This piece is the back of a toy puppy's head. It closes the face, carries the head on the neck and helps to hold the ears. Datum: floor under the front axle, x forward, y left, z up.

- **Face:** meets it at x = 26, with a 1.5 mm wall and an outline about 96 mm wide. The face has two 5.2 mm bosses with screw holes, ending at x = 48, y = ±33, z = 131.
- **Neck:** a flat through x = 15.5, z = 95, leaning 35° forward. Three upright 5.7 mm cups stand at (13.5, ±24) and (−10, 0), 8.5 mm deep, with 2.9 mm holes in their 1.5 mm floors. They are 5.7 mm at the floor and widen upward by 1° a side; their mouths are rounded with 0.75 mm.
- **Each ear:** two pegs lie across the seam, 5.2 mm at z = 128 and 4.2 mm at z = 156. A 10 mm washer bears inside at y = 44.1.

A pull on the chin lifts each front cup joint with 155 N for 10 s; each ear may be pulled with 90 N. Tan, glossy, 200,000 a year.

The 155 N at each front cup sets the floor of this shell. Three posts, 5.5 mm at their ends, stand in the cups and take 2.6 × 8 screws from below. With 4.1 mm of full thread, the shear is 155 / 33.5 ≈ 4.6 MPa. Their roots have a 0.5 mm radius.

Webs of 0.9 mm stand on the floor over the posts and join a cross web between two screw wells. Further webs run from the wells to the ear seats, so the pull spreads into the dome.

The shell is moulded in tan HIPS, 1.5 mm thick, with a slide from below for the floor and posts. Toward the seam its wall grows gradually to 2.75 mm, to carry the lip. The wells reach 22 mm past the seam to meet the face's bosses, and are open at the back for the driver.

A lip 1 mm thick and 2.5 mm high locates the face with a 0.25 mm gap. It stops short of the ears, whose pegs lie in half-holes of 5.3 and 4.3 mm. Flats inside bear the washers.

CAD program (FreeCAD, mm):

```python
"""Head shell."""

import math
import FreeCAD as App
import Part
from FreeCAD import Vector

SIDES = (1, -1)
WALL, RIB, THIN_RIB = 1.5, 1.2, 0.9
SKIN_DRAFT, DRAFT, BORE_DRAFT, LEAST_DRAFT = 1.5, 1, 0.7, 0.6
CORNER_R = WALL / 2
ROOT_R = 0.5
SEAM_GAP = 0.1
LIP_WALL, LIP_HIGH, LIP_GAP, LIP_R = 1, 2.5, 0.25, 0.2  # the step that sets one shell in the next
SCREW_L = 8
PILOT_D, CLEAR_D, BOSS_D, TOWER_BORE, LEAD_IN = 2.15, 2.9, 5.5, 5.7, 0.3
PEG_D = 5.2
PEG_FLANGE_D = 10


class Lobe:
    def __init__(self, at, radii, blend=1, full=(2, 2), lean=0, twin=0, fade=0):
        self.at, self.radii, self.blend, self.full = at, radii, blend, full
        self.lean, self.twin, self.fade = lean, twin, fade


NECK_AT, NECK_TILT = (15.5, 0, 95), 35
NECK = App.Placement(Vector(*NECK_AT), App.Rotation(Vector(0, 1, 0), NECK_TILT))
NECK_X = 13.5
NECK_Y = 24
NAPE_SCREW_X = -10
NECK_POST = 8.5
NECK_SCREWS = ((NECK_X, NECK_Y), (NECK_X, -NECK_Y), (NAPE_SCREW_X, 0))
HEAD_SEAM_X, HEAD_MIDDLE, HEAD_BACK = 26, 118, 46
HEAD_LOBES = (
    Lobe((127, 0, HEAD_SEAM_X), (50, 47, 48.5), full=(2.1, 2.9), lean=-3),  # skull
    Lobe((151, 16, 46), (17, 15, 21), 10, (2, 2.6), lean=-12, twin=8),  # brows
    Lobe((110, 0, HEAD_SEAM_X), (38, 45, 63), 14, (2.3, 2.6), lean=3),  # jowls
    Lobe((118, 0, 55), (19, 38, 39), 7, (3, 2.5)),  # cheeks
    Lobe((102, 0, 60), (22, 37, 36.5), 10, (2.3, 2.8), lean=17),  # chin
    Lobe((123, 0, 76), (12.5, 25, 24), 7, (2.7, 2.6), fade=0.4),  # snout
    Lobe((108, 0, 91), (12, 15, 12), 1.5, (2, 4), lean=14),  # lower lip
    Lobe((107, 0, 104.5), (8.5, 11.5, -4.5), 1.2, (2, 3), lean=14),  # mouth
    Lobe((119, 10, 89.5), (12, 14.5, 16), 4, (2.2, 2.5), lean=-8, twin=0.8, fade=0.8))  # upper lips
HEAD_SCREWS, HEAD_JOINT_X = ((131, 33), (131, -33)), 48
EAR_WEB_ANGLES, HEAD_WEB_X = (22, -48), HEAD_SEAM_X - 0.5
EAR_PEG_Z = 128
EAR_PEG_Y = 44
EAR_PIN_Z = 156
EAR_PIN_Y = 34
EAR_PIN_D = 4.2


def slope(degrees):
    return math.tan(math.radians(degrees))


def blended(a, b, width):
    return min(a, b) - width / 6 * max(1 - abs(a - b) / width, 0) ** 3


def laid_on(lobe):
    """What one lobe does to the distance from the skin."""
    skirt = slope(SKIN_DRAFT)
    (u0, v0, h0), (a, b, c), (n, m), rise = lobe.at, lobe.radii, lobe.full, slope(lobe.lean)

    def outside(u, v, h):
        u, v, h = u - u0, v - v0, h - h0
        h -= u * rise
        p, q, w = abs(u) / a + 1e-9, abs(v) / b + 1e-9, max(h / c, 1e-9)
        r = (p ** n + q ** n) ** (1 / n)
        k = (r ** m + w ** m) ** (1 / m)
        steep = math.hypot((r / k) ** (m - 1) * math.hypot((p / r) ** (n - 1) / a, (q / r) ** (n - 1) / b), (w / k) ** (m - 1) / c)
        return (k - 1) / steep + skirt * (h if c > 0 else -h)

    def added(so_far, u, v, h):
        d = blended(outside(u, v, h), outside(u, -v, h), lobe.twin) if lobe.twin else outside(u, v, h)
        width = lobe.blend * (1 + lobe.fade * math.tanh(2 * (u - u0) / a))
        return blended(so_far, d, width) if c > 0 else -blended(-so_far, d, width)
    return added


def sculpted(lobes):
    """How far a point lies outside the skin over these lobes."""
    steps = [laid_on(lobe) for lobe in lobes]

    def distance(u, v, h):
        d = 1000
        for step in steps:
            d = step(d, u, v, h)
        return d
    return distance


def neck_z(x):
    return NECK_AT[2] - (x - NECK_AT[0]) * slope(NECK_TILT)


HEAD = sculpted(HEAD_LOBES)


def reach(shape, start, way, wall=0):
    """Where a line from inside meets the skin, or the face that lies wall under it."""
    spot = lambda t: tuple(s + t * w for s, w in zip(start, way))
    off = lambda t: shape(*spot(t)) + wall
    a, b, off_a, off_b = 0, 0.8, off(0), off(0.8)
    while off_b < 0:
        a, off_a, b, off_b = b, off_b, b * 1.2, off(b * 1.2)
    while abs(off_b) > 1e-3 and abs(b - a) > 1e-6:
        t = b - off_b * (b - a) / (off_b - off_a)
        off_t = off(t)
        a, off_a = (b, off_b) if off_t * off_b < 0 else (a, off_a / 2)
        b, off_b = t, off_t
    return spot(b)


def evenly(path, count, trials):
    """count points at even steps along path(0 to 1), without its end."""
    spots = [path(k / trials) for k in range(trials + 1)]
    run = [0]
    for a, b in zip(spots, spots[1:]):
        run.append(run[-1] + math.dist(a, b))
    points = []
    for k in range(count):
        s = run[-1] * k / count
        i = sum(r <= s for r in run) - 1
        points.append(path((i + (s - run[i]) / (run[i + 1] - run[i])) / trials))
    return points


def rim(shape, foot, wall=0, around=96):
    """The skin's contour at the level of foot."""
    return evenly(lambda t: reach(shape, foot, (-5 * math.cos(math.tau * t), -5 * math.sin(math.tau * t), 0), wall), around, 3 * around)


def loop(points):
    """A smooth closed curve through the head's points (up, right, ahead), in four arcs."""
    p, n = [Vector(h, -v, u) for u, v, h in points], len(points)
    way = lambda k: (p[(k + 1) % n] - p[k - 1]) * (2 / 3) - (p[(k + 2) % n] - p[k - 2]) * (1 / 12)
    edges = []
    for quarter in range(4):
        arc = [k % n for k in range(quarter * n // 4, (quarter + 1) * n // 4 + 1)]
        curve = Part.BSplineCurve()
        curve.interpolate(Points=[p[k] for k in arc], Parameters=[float(k) for k in range(len(arc))],
                          InitialTangent=way(arc[0]), FinalTangent=way(arc[-1]))
        edges.append(curve.toShape())
    return Part.Wire(edges)


def lofted(contours):
    return Part.makeLoft([loop(points) for points in contours], True, len(contours) == 2, False, 8)


def grown(outline, by):
    """A closed outline that runs anticlockwise, moved outward."""
    moved = []
    for p, a, b in zip(outline, outline[-1:] + outline[:-1], outline[1:] + outline[:1]):
        long = math.dist(a, b)
        moved.append((p[0] + (b[1] - a[1]) / long * by, p[1] + (a[0] - b[0]) / long * by))
    return moved


def tapered(outline, h0, h1, draft):
    """A prism on a curved outline, which grows from h0 to h1 by draft."""
    return lofted([[(u, v, h) for u, v in grown(outline, abs(h - h0) * slope(draft))] for h in (h0, h1)])


def drafted(outline, x, long):
    """A prism on a square-cornered outline (y, z) that runs anticlockwise; it goes back from x and grows by LEAST_DRAFT."""
    by = long * slope(LEAST_DRAFT)
    near = [Vector(x, y, z) for y, z in outline]
    normals = [Vector(0, b.z - a.z, a.y - b.y).normalize() for a, b in zip(near, near[1:] + near[:1])]
    far = [p + (normals[k - 1] + normals[k]) * by + Vector(-long, 0, 0) for k, p in enumerate(near)]
    return Part.makeLoft([Part.makePolygon(points + points[:1]) for points in (near, far)], True, True)


def turned(*corners):
    """A solid of revolution about z, from the corners (radius, z) of its section."""
    points = [Vector(r, 0, z) for r, z in corners]
    return Part.Face(Part.makePolygon(points + points[:1])).revolve(Vector(0, 0, 0), Vector(0, 0, 1), 360)


def middle(edge):
    return edge.valueAt((edge.FirstParameter + edge.LastParameter) / 2)


def corners(part):
    """The sharp outside corners of a room, which become the inside corners of the shell round it."""
    sides = {}
    for face in part.Faces:
        for edge in face.Edges:
            sides.setdefault(edge.hashCode(), (edge, []))[1].append(face)

    def turn(edge, a, b):
        spot = middle(edge)
        normal_a, normal_b = [face.normalAt(*face.Surface.parameter(spot)) for face in (a, b)]
        way = edge.tangentAt((edge.FirstParameter + edge.LastParameter) / 2)
        return normal_b.cross(normal_a).dot(way) * (-1 if edge.Orientation == "Reversed" else 1)
    return [edge for edge, faces in sides.values() if len(faces) == 2 and turn(edge, *faces) < -0.2]


def post(d, long):
    """d across at its free end, on z = 0, and growing toward its root."""
    return Part.makeCone(d / 2, d / 2 + long * slope(DRAFT), long)


def boss(long, deep):
    """A post with a screw's hole cored deep into its free end."""
    r = PILOT_D / 2
    return turned((0, deep), (r - deep * slope(BORE_DRAFT), deep), (r, LEAD_IN), (r + LEAD_IN, 0), (BOSS_D / 2 - LEAD_IN, 0), (BOSS_D / 2, LEAD_IN),
                  (BOSS_D / 2 + long * slope(DRAFT), long), (0, long))


def tower(long):
    """The outside of a screw well whose floor meets a boss at z = 0."""
    return post(TOWER_BORE + 2 * RIB, long)


def tower_bore(long):
    return post(TOWER_BORE, long).translated(Vector(0, 0, WALL))


def over_neck(gap=0):
    """The space that lies more than gap over the neck's plane."""
    space = Part.makeBox(200, 200, 200, Vector(-100, -100, gap))
    return space.transformed(NECK.toMatrix())


def cup_mouth(edge):
    x, y, z = middle(edge)
    return abs(z - neck_z(x)) < 1e-3 and any(math.dist((x, y), cup) < TOWER_BORE / 2 + ROOT_R for cup in NECK_SCREWS)


def head_rim(wall=0):
    return [p[:2] for p in rim(HEAD, (HEAD_MIDDLE, 0, HEAD_SEAM_X), wall)]


EAR_PEGS = ((EAR_PEG_Y, EAR_PEG_Z, PEG_D), (EAR_PIN_Y, EAR_PIN_Z, EAR_PIN_D))


def ear_holes(play=SEAM_GAP):
    """Split by the head's seam, they hold the ears' pegs."""
    holes = []
    for side in SIDES:
        for y, z, d in EAR_PEGS:
            place = App.Placement(Vector(HEAD_SEAM_X, side * (y - 1), z), App.Rotation(Vector(1, 0, 0), -90 * side))
            holes.append(post(d + play, 12).transformed(place.toMatrix()))
    return holes


def ear_pads():
    """Flats inside the head, behind its seam, that bear the washer heads of the ears' screws."""
    pads = []
    high = PEG_FLANGE_D - 2
    for side in SIDES:
        y, z = side * (EAR_PEG_Y + SEAM_GAP + 3), EAR_PEG_Z
        outline = [(y - 3, z - high / 2), (y + 3, z - high / 2), (y + 3, z + high / 2), (y - 3, z + high / 2)]
        pads.append(drafted(outline, HEAD_SEAM_X + 0.5, 30))
    return pads


# each has its z pointing back, and its x up
HEAD_JOINTS = [App.Placement(Vector(HEAD_JOINT_X, -v, u), App.Rotation(Vector(0, 1, 0), -90)) for u, v in HEAD_SCREWS]


def at_joints(shape):
    return [shape.transformed(joint.toMatrix()) for joint in HEAD_JOINTS]


def head_dome(outline, deep, first=0):
    """The back of the head, over the seam's contour; outline(angle) gives that contour for each ring."""
    rings = []
    for k in range(18):
        angle = math.radians(first + (87 - first) * k / 17)
        size = math.cos(angle) - slope(SKIN_DRAFT) * math.sin(angle)
        rings.append([(HEAD_MIDDLE + (u - HEAD_MIDDLE) * size, v * size, HEAD_SEAM_X - deep * math.sin(angle)) for u, v in outline(angle)])
    return lofted(rings)


outer, inner, lip = head_rim(), head_rim(WALL), head_rim(WALL + LIP_GAP + LIP_WALL)
thickened = lambda angle: [tuple(a + (b - a) * math.cos(min(3 * angle, math.pi / 2)) ** 2 for a, b in zip(p, q)) for p, q in zip(inner, lip)]

# webs tie each ear's seat to a screw well, and the wells to each other and to the floor over each of the neck's posts
webs = []
half = THIN_RIB / 2
for z, y in HEAD_SCREWS:
    for angle in EAR_WEB_ANGLES:
        turn = math.radians(90 + math.copysign(90 - angle, -y))
        cos_turn, sin_turn = math.cos(turn), math.sin(turn)
        start = TOWER_BORE / 2
        outline = [(y + a * cos_turn - b * sin_turn, z + a * sin_turn + b * cos_turn)
                   for a, b in ((start, -half), (start + 20, -half), (start + 20, half), (start, half))]
        webs.append(drafted(outline, HEAD_WEB_X, 35))
well_z, well_y = HEAD_SCREWS[0]
end_y, foot_z = well_y - TOWER_BORE / 2, neck_z(HEAD_SEAM_X)
comb = [(-end_y, well_z - half)]
for y in (-NECK_Y, 0, NECK_Y):
    comb += [(y - half, well_z - half), (y - half, foot_z), (y + half, foot_z), (y + half, well_z - half)]
comb += [(end_y, well_z - half), (end_y, well_z + half), (-end_y, well_z + half)]
webs.append(drafted(comb, HEAD_WEB_X, HEAD_BACK))

# the room reaches ahead round each screw well, so that it shapes the whole tower
tower_long = HEAD_JOINT_X - HEAD_SEAM_X
room = head_dome(thickened, HEAD_BACK - WALL, -4)
room = room.common(over_neck(WALL))
room = room.fuse(at_joints(Part.makeCylinder(7, tower_long, Vector(0, 0, -2))))
room = room.cut(at_joints(tower(70)))
room = room.cut(webs)
room = room.makeFillet(CORNER_R, [e for e in corners(room) if -HEAD_BACK <= middle(e).x <= HEAD_SEAM_X])
room = room.cut(ear_pads())

# posts stand in the neck's cups
posts = [boss(2 * NECK_POST, SCREW_L - 0.7).translated(Vector(x, y, neck_z(x) - NECK_POST)).cut(over_neck()) for x, y in NECK_SCREWS]

shell = head_dome(lambda angle: outer, HEAD_BACK)
shell = shell.fuse(tapered(head_rim(WALL + LIP_GAP), HEAD_SEAM_X - 1, HEAD_SEAM_X + LIP_HIGH, -DRAFT))
seam = next(f for f in shell.Faces if abs(f.CenterOfMass.x - HEAD_SEAM_X) < 1e-3)
lip_root = min(seam.Wires, key=lambda wire: wire.Length)
shell = shell.makeFillet(LIP_R, lip_root.Edges)
shell = shell.common(over_neck())
shell = shell.fuse(at_joints(Part.makeCylinder(6, tower_long, Vector(0, 0, -1))))
shell = shell.cut(room)
shell = shell.fuse(posts)
shell = shell.makeFillet(ROOT_R, [e for e in shell.Edges if cup_mouth(e)])
shell = shell.cut(at_joints(tower_bore(70)) + ear_holes())
shell = shell.cut(at_joints(Part.makeCylinder(CLEAR_D / 2, 3 * WALL, Vector(0, 0, -1.5 * WALL))))

# the lip stops short of the ears' pegs and screws
gaps = []
for y, z, d in EAR_PEGS:
    high = d + PEG_FLANGE_D - PEG_D + 1
    for side in SIDES:
        gaps.append(Part.makeBox(LIP_HIGH + 1, 9, high, Vector(HEAD_SEAM_X, side * (y + 2) - 4.5, z - high / 2)))
shell = shell.cut(gaps)

result = shell.removeSplitter()
Part.show(result)
```
